- Purpose: upper seat of a suspension spring on a driverless vehicle's drive unit. It also has to end the unit's upward travel.
- Datum: the drive unit's upper face at rest; all parts share one vertical axis.
- Post: 20 mm in diameter up to a shoulder 70 mm above the datum, then M16 thread.
- Spring: 44 mm outside, 4.5 mm wire, 9 N/mm, 114 mm free; it stands on the datum and is 75 mm long as fitted.
- A nut on the M16 thread bears on this part from above and shifts it 5 mm up or down to set the preload. The post's shoulder must stop it at the lower limit.
- A rubber buffer, 30 mm across and 6 mm thick, lies on the datum round the post.
- Upward travel: 15 mm at the middle setting.
- Dry indoor air, some dust.
- 80 a year.

One turned piece can do three jobs: seat the spring, guide it and stop the travel. I turn it from S235 bar and zinc plate it.

The flange is 46 mm across and 6 mm thick, so it covers the 44 mm spring. Its 16.5 mm hole passes the M16 thread but not the 20 mm post. The step inside therefore lands on the post's shoulder when the nut has drawn the seat down 5 mm, and the preload can go no higher.

Below the flange a sleeve runs down inside the spring. Its length is 75 − 6 − 15 = 54 mm, which leaves the 15 mm of travel above the buffer. At the stop the spring is 60 mm long and pushes with 9 × 54 = 486 N. The sleeve is 30 mm across like the buffer, so it lands within the rubber, and it leaves 2.5 mm to the spring's inside. A 20.5 mm bore slides over the post.

The model, in build123d:

```python
"""Spring seat. Its sleeve guides the spring and ends the upward travel.

z = 0 is the flange's underside, where the spring bears: 75 mm above the datum at the middle setting.
"""

from itertools import pairwise
from build123d import *

TRAVEL, BUFFER_T, BUFFER_D = 10, 6, 30
SPRING_L = 75
SEAT_D, SEAT_T, SEAT_BORE, SEAT_HOLE, SEAT_SET = 46, 6, 20.5, 16.5, 5  # the nut sets the seat so far up or down, for 45 N a spring
BUMP = TRAVEL + SEAT_SET
SLEEVE_L = SPRING_L - BUFFER_T - BUMP


def outline(plane, corners):
    """A polygon; a corner (u, v, r) is rounded."""
    if sum(a[0] * b[1] - a[1] * b[0] for a, b in pairwise([*corners, corners[0]])) < 0:
        corners = corners[::-1]
    with BuildSketch(plane) as sketch:
        Polygon(*(c[:2] for c in corners), align=None)
        for u, v, r in (c for c in corners if len(c) == 3):
            fillet(sketch.vertices().sort_by_distance((u, v, 0))[0], r)
    return sketch.sketch


def turned(*steps):
    """Half section of a round piece about z, from (diameter, z) corners."""
    return outline(Plane.XZ, [(d / 2, *rest) for d, *rest in steps])


SEAT_OUTSIDE = [(BUFFER_D - 1, -SLEEVE_L), (BUFFER_D, 0.5 - SLEEVE_L), (BUFFER_D, 0), (SEAT_D, 0), (SEAT_D, SEAT_T)]
SEAT_INSIDE = [(SEAT_BORE + 1, -SLEEVE_L), (SEAT_BORE, 0.5 - SLEEVE_L), (SEAT_BORE, 0), (SEAT_HOLE, 0), (SEAT_HOLE, SEAT_T)]

with BuildPart() as part:
    revolve(turned(*SEAT_OUTSIDE, *SEAT_INSIDE[::-1]))

result = part.part
```
